- Joins a cobot's forearm to the output of its roll joint, and must let the forearm come off without opening that joint.
- Datum: the output face, z = 0, on the joint's axis.
- Output: eight M4 threads on a 42 mm circle, a 3 mm dowel on the same circle, midway between two of them, and a 21 mm centring collar that stands 3 mm proud. Wires pass through its middle. A V-ring round the joint's bearing presses its lip on the hub's rear face, at about 88 mm diameter.
- Forearm: slides over from the front with a 90 H7 bore. Eight M5 screws come through its wall radially at z = 11, at 45° steps that start 22.5° from the dowel, anticlockwise seen from the front, but with the first shifted by 7.5°, to 30°.
- The joint with the forearm must keep dust out.
- Screws: class 12.9, with a patch that locks and seals the thread.
- Peak torque 80 N m; bending up to 172 N m in a hard stop.
- Room: 20 mm along the axis. There the forearm's bore narrows to 84 mm, and its shoulder meets the hub.
- 150 a year.

Everything here is round about one axis, so the hub is turned from 6061-T6 bar and then drilled.

A 6 mm web bolts to the output. Eight M4 screws at about 6 kN each hold by friction 8 × 6,000 × 0.15 × 0.021 = 151 N m, against 80. The 21 mm bore sits on the collar and passes the wires. A 66 mm pocket leaves room for the screw heads. The rear face is flat out to 89 mm, so the V-ring's lip runs on it.

Round the pocket stands a rim 12 mm thick and 20 mm long. It holds the eight radial M5 threads; bending puts up to 4 × 172 / (8 × 0.09) = 956 N on a screw, torque only 222. The outside is 89.96 h7. The forearm therefore slides on with 0.04 to 0.11 mm of play, which the radial screws draw shut. The shifted hole allows one position only.

A groove with a floor of 86.8 mm takes a 2 mm O-ring, squeezed by a fifth. It shuts the gap between hub and forearm in front of the radial screws. Their threads run through into the pocket, and there the patch on the screws keeps dust out.

CAD program (CadQuery, mm):

```python
"""Forearm hub."""

import math
import cadquery as cq


class SMALL:
    """One size of joint cartridge. Its z runs rearward from the output face; the stations along it follow from the sizes."""

    m = 3
    bearing_w = 17
    out_pcd = 42
    out_m = 4
    web = 6
    sensor_front = 4
    collar = 21
    z_seat = bearing_w + sensor_front


PLAY = 0.04
CLEAR = {2.5: 2.9, 3: 3.4, 4: 4.5, 5: 5.5, 6: 6.6, 8: 9, 10: 11}
BOLTS = 8
BOLT_START = 22.5
HUB_D = 90
HUB_W = 20
HUB_POCKET = 66
RADIAL_X = 205
RADIAL_M = 5
HUB_GROOVE = (86.8, 14.8, 17.6)  # for an O-ring 86 x 2, which closes the forearm
RADIAL_ODD = 7.5
J4_FACE = 217.5 - 44.5 + SMALL.z_seat


def polar(r, angle):
    return r * math.cos(math.radians(angle)), r * math.sin(math.radians(angle))


def circle_of(pcd, count=BOLTS, start=BOLT_START):
    return [polar(pcd / 2, start + 360 * k / count) for k in range(count)]


def chamfered(profile):
    """A turned profile's corners (diameter, z, chamfer) as points (radius, z)."""
    points, spots = [], [cq.Vector(p[0] / 2, p[1]) for p in profile]
    for k, p in enumerate(profile):
        here = spots[k]
        points += [here + (spots[i % len(spots)] - here).normalized() * p[2] for i in (k - 1, k + 1)] if len(p) > 2 else [here]
    return [(p.x, p.y) for p in points]


def dowel_on(pcd, turn=0):
    """Each screw circle of a joint has one dowel, so that it goes together in one way and keeps its zero."""
    return circle_of(pcd, 1, turn)


def radial_ways():
    """The first is off the even pitch, so that the forearm fits its hub in one way only."""
    return [polar(1, BOLT_START + RADIAL_ODD), *circle_of(2)[1:]]


def hub_profile():
    return [(SMALL.collar, 0, 0.5), (HUB_D - PLAY, 0, 0.5), (HUB_D - PLAY, HUB_W, 0.8),
            (HUB_POCKET, HUB_W, 0.5), (HUB_POCKET, SMALL.web), (SMALL.collar, SMALL.web, 0.5)]


def hub_planes():
    return [cq.Plane((0, 0, RADIAL_X - J4_FACE), (0, 0, 1), (x, y, 0)) for x, y in radial_ways()]


floor, z0, z1 = HUB_GROOVE
groove = cq.Workplane("XY", origin=(0, 0, z0)).circle(HUB_D / 2).circle(floor / 2).extrude(z1 - z0)
screws = cq.Workplane("XY").pushPoints(circle_of(SMALL.out_pcd)).circle(CLEAR[SMALL.out_m] / 2).extrude(SMALL.web)
dowel = cq.Workplane("XY").pushPoints(dowel_on(SMALL.out_pcd)).circle(SMALL.m / 2).extrude(SMALL.web)

hub = (
    cq.Workplane("XZ")
    .polyline(chamfered(hub_profile()))
    .close()
    .revolve(360, (0, 0, 0), (0, 1, 0))
    .cut(groove)
    .cut(screws)
    .cut(dowel)
)
for on in hub_planes():
    hub = hub.cut(cq.Workplane(on).workplane(offset=HUB_POCKET / 2 - 1).circle(RADIAL_M / 2).extrude(HUB_D - HUB_POCKET / 2 + 1))

result = hub
```
